- Closes the bottom of a vertical well in a foam hull, and guides a cylindrical instrument that slides through it.
- Datum: the well's axis and the hull's underside.
- Instrument: 128 mm in diameter, moved by hand and clamped higher up. A push on its antenna can press it sideways on this part with about 620 N.
- Recess in the foam: 192 mm across and 9 mm deep, seen from below.
- On the recess's shoulder ends a pipe, 140 mm outside and 133 inside, which this part supports.
- Six M5 bolts come from below on a radius of 85 mm, equally spaced, each with a 1 mm washer and a head 2.75 mm high. Above, each has a 10 mm spacer. No head may stand below the hull.
- River water with sand. 300 pieces a year.

This is a flat guide that works in sand and water. HDPE slides well, takes up almost no water and is routed from sheet in one set-up.

The bore is 128.6 mm, which leaves 0.3 mm all round the instrument. It is smaller than the pipe's bore, so the instrument touches this machined edge and not the pipe. The 620 N side load on 128 x 4 mm is only 1.2 MPa.

The outside is 190 mm, 1 mm clear of the foam all round. That covers the pipe's end and the six spacers, and presses on the foam between them.

The thickness follows from the recess: 4 mm of ring, 1 mm of washer and 2.75 mm of bolt head make 7.75 mm, so the heads stay 1.25 mm inside the hull. The six holes are 5.5 mm.

CAD program (CadQuery, mm):

```python
"""Well ring. z = 0 is its underside, 5 mm above the hull's underside; z points up."""

import cadquery as cq

clear = {3: 3.4, 4: 4.5, 5: 5.5, 6: 6.6, 8: 9.0}
well_d, well_bore, well_bolt_r, well_bolts, well_screw = 190, 128.6, 85, 6, 5
well_ring_t = 4

ring = (
    cq.Workplane("XY")
    .circle(well_d / 2)
    .circle(well_bore / 2)
    .extrude(well_ring_t)
    .faces(">Z")
    .workplane(origin=(0, 0, well_ring_t))
    .polarArray(well_bolt_r, 0, 360, well_bolts)
    .hole(clear[well_screw])
)

result = ring
```
